We need 120 a year of a connecting cube for a clip-together walking robot: two carry the legs at the hips and one carries the camera. The robot's clip is a 17 mm square plate, 2.8 mm high, with 45 degree flanks 1.6 mm high and a 10 mm round recess 0.6 mm deep, which slides into a 3 mm deep channel; measured from the cube's centre, the hip servo's plate arrives on the +x side with its base at 15 mm, sliding in from the -z side, the leg's or torso's channel meets the -z side at 12 mm, the camera's channel meets a y side at 12 mm, and the +z side offers a free channel at 15 mm for additions. A jammed hip puts 1.9 N m about x through the cube, and young users slide the clips by hand.

Torque enters at +x and leaves at -z, so those two clips matter most. The cube is printed in ABS standing on its -y side: the tongue in the hip's channel then lies in the layers and bends along them.

- The body is 24 mm wide and grows by 3 mm on the two sides with channels, which gives the 12 and 15 mm faces. Plates cover the other four sides, so the camera can sit on either y side.
- The hip's channel has a tongue cut free in its floor. Its knob clicks into the plate's recess and holds the leg on.
- The free channel has no tongue. Four small pads grip a plate by friction, enough for light additions.
- The inside is hollow to save mass, with 3 mm walls. It is moved 1 mm away from both channels, which leaves 2.5 mm of wall behind the tongue's slot. A 50 degree roof, toward +y, closes the hollow without support.

The part in CadQuery (millimetres):

```python
"""End cube. Four plates, a spare socket on +z, and a socket on +x that takes the hip's plate."""

import math
import cadquery as cq

PLAY = 0.2  # between printed faces that slide together
CLIP_H = 3  # depth of a socket
PLATE = 17
PLATE_EDGE, PLATE_CORNER = 1.2, 1  # its corners are chamfered, to find the socket
UNDERCUT = 1.6  # the 45 degree flank
NECK = PLATE - 2 * UNDERCUT
LIP_LAND = 0.4  # a socket's lips end blunt
SOCKET_HALF = PLATE / 2 + PLAY
SOCKET_FLARE = 2.2  # of each lip, at the mouth
PAD_AT, PAD_L, PAD_RAMP = 5.5, 3, 1.2
PAD_BITE = 0.04  # a spare socket has no tongue, and holds by the friction of its pads
DIMPLE_D, DIMPLE_H, DIMPLE_SLOPE = 10, 0.6, 30  # the round recess in each plate
TONGUE_W, TONGUE_ROOT_T, TONGUE_TIP_T, TONGUE_GAP, TONGUE_ROOM = 7, 2, 1, 1.2, 2.5
KNOB_D, KNOB_PRESS = 1, 0.25  # it is drawn free, and is pressed back so far by the seated plate
CUBE = 24
CUBE_R = 3
CUBE_HOLE, CUBE_HOLE_DEPTH = 5, 12
CORE, CORE_UNDER_TONGUE, ROOF_PITCH = 18, 16, 50  # the cube is hollow
CUBE_FACE = CUBE / 2 + CLIP_H  # centre to a socket's face
X, Y, Z = cq.Vector(1, 0, 0), cq.Vector(0, 1, 0), cq.Vector(0, 0, 1)


def frame(origin, x, z):
    return cq.Plane(origin, x, z).location


def mirrored(half):
    """A closed outline from its points on the +y side."""
    return [*((x, -y) for x, y in half), *reversed(half)]


CUBE_SOCKET = cq.Location(cq.Vector(0, 0, CUBE_FACE))
SIDE_SOCKET = frame(X * CUBE_FACE, -Z, X)


def slope_run(height):
    return height / math.tan(math.radians(DIMPLE_SLOPE))


def clip_plate():
    """The male clip, standing on z = 0."""
    top = UNDERCUT + PLATE_EDGE
    edge = (
        cq.Workplane("XY", origin=(0, 0, UNDERCUT))
        .rect(PLATE, PLATE)
        .extrude(PLATE_EDGE)
    )
    outline = (
        cq.Workplane("XY")
        .rect(PLATE + 2, PLATE + 2)
        .extrude(top)
        .edges("|Z")
        .chamfer(PLATE_CORNER + 2)
    )
    dimple = cq.Solid.makeCone(
        DIMPLE_D / 2 - slope_run(DIMPLE_H), DIMPLE_D / 2, DIMPLE_H, cq.Vector(0, 0, top - DIMPLE_H)
    )
    return (
        cq.Workplane("XY")
        .rect(NECK, NECK)
        .workplane(offset=UNDERCUT)
        .rect(PLATE, PLATE)
        .loft(ruled=True)
        .union(edge)
        .intersect(outline)
        .cut(dimple)
    )


def clip_channel(mouth, bite):
    """The room of a female clip under z = 0; the plate slides in from the face at x = mouth."""
    end = PLATE / 2
    lip = NECK / 2 + PLAY + LIP_LAND
    half = [(SOCKET_HALF, -CLIP_H), (SOCKET_HALF, -UNDERCUT), (lip, -LIP_LAND), (lip, 0)]
    room = (
        cq.Workplane("YZ", origin=(-end, 0, 0))
        .polyline([*half, *((-y, z) for y, z in reversed(half))])
        .close()
        .extrude(end + mouth + 1)
    )
    for side in (-1, 1):
        crest, foot = side * (lip - PLAY - bite), side * (lip + PLAY)
        for x in (-PAD_AT, PAD_AT):
            outline = cq.Wire.makePolygon(
                [
                    cq.Vector(x - PAD_L / 2, crest, -LIP_LAND),
                    cq.Vector(x + PAD_L / 2, crest, -LIP_LAND),
                    cq.Vector(x + PAD_L / 2 + 2 * PAD_RAMP, foot, -LIP_LAND),
                    cq.Vector(x - PAD_L / 2 - 2 * PAD_RAMP, foot, -LIP_LAND),
                ],
                close=True,
            )
            pad = cq.Solid.extrudeLinear(
                cq.Face.makeFromWires(outline), cq.Vector(0, side * UNDERCUT, -UNDERCUT)
            )
            room = room.cut(pad)
    flare = (
        cq.Workplane("XY")
        .polyline(
            mirrored(
                [
                    (mouth - SOCKET_FLARE - 1, lip - 1),
                    (mouth, lip + SOCKET_FLARE),
                    (mouth + 1, lip + SOCKET_FLARE),
                ]
            )
        )
        .close()
        .extrude(-CLIP_H)
    )
    return room.union(flare)


def spare_socket(mouth):
    return clip_channel(mouth, PAD_BITE)


def clip_socket(mouth=CUBE / 2):
    """A channel with a tongue in its floor. The tongue's root lies toward the mouth."""
    knob_h = CLIP_H - UNDERCUT - PLATE_EDGE + DIMPLE_H + KNOB_PRESS
    knob_r = KNOB_D / 2 + slope_run(knob_h)
    knob_x = slope_run(DIMPLE_H) + KNOB_D / 2 - DIMPLE_D / 2
    root, tip, half = PLATE / 2 - knob_x, -knob_r - PLAY, TONGUE_W / 2
    tongue = (
        cq.Workplane("XZ")
        .polyline([(tip, 0), (tip, -TONGUE_TIP_T), (0, -TONGUE_TIP_T), (root, -TONGUE_ROOT_T), (root, 0)])
        .close()
        .extrude(half, both=True)
    )
    slot = (  # from the knob, on the floor
        cq.Workplane("XY")
        .box(
            root - tip + TONGUE_GAP,
            2 * (half + TONGUE_GAP),
            TONGUE_ROOM + TONGUE_TIP_T,
            centered=(False, True, False),
        )
        .translate((tip - TONGUE_GAP, 0, -TONGUE_ROOM))
        .cut(tongue)
    )
    knob = cq.Solid.makeCone(knob_r, KNOB_D / 2, knob_h, cq.Vector(knob_x, 0, -CLIP_H))
    return clip_channel(mouth, 0).union(slot.translate((knob_x, 0, -CLIP_H))).cut(knob)


def core(length, width, height):
    """A hollow whose gabled roof, toward +y, is printed without support."""
    eaves = height / 2 - width / 2 * math.tan(math.radians(ROOF_PITCH))
    return (
        cq.Workplane("XY")
        .polyline(
            [
                (-width / 2, -height / 2),
                (width / 2, -height / 2),
                (width / 2, eaves),
                (0, height / 2),
                (-width / 2, eaves),
            ]
        )
        .close()
        .extrude(length / 2, both=True)
    )


CORE_SHIFT = (CORE_UNDER_TONGUE - CORE) / 2  # away from each socket

cube = (
    cq.Workplane("XY", origin=(-CUBE / 2, 0, -CUBE / 2))
    .box(CUBE / 2 + CUBE_FACE, CUBE, CUBE / 2 + CUBE_FACE, centered=(False, True, False))
    .edges()
    .fillet(CUBE_R)
)
plate = clip_plate().val()
for way, along in ((-X, Y), (Y, X), (-Y, X), (-Z, X)):
    cube = cube.union(plate.moved(frame(way * (CUBE / 2), along, way)))

hole = cq.Workplane("XY", origin=(0, 0, CUBE_FACE)).circle(CUBE_HOLE / 2).extrude(-CUBE_HOLE_DEPTH)

result = (
    cube.cut(spare_socket(CUBE_FACE).val().moved(CUBE_SOCKET))
    .cut(hole)
    .cut(clip_socket().val().moved(SIDE_SOCKET))
    .cut(core(CORE_UNDER_TONGUE, CORE_UNDER_TONGUE, CORE).translate((CORE_SHIFT, 0, CORE_SHIFT)))
)
```
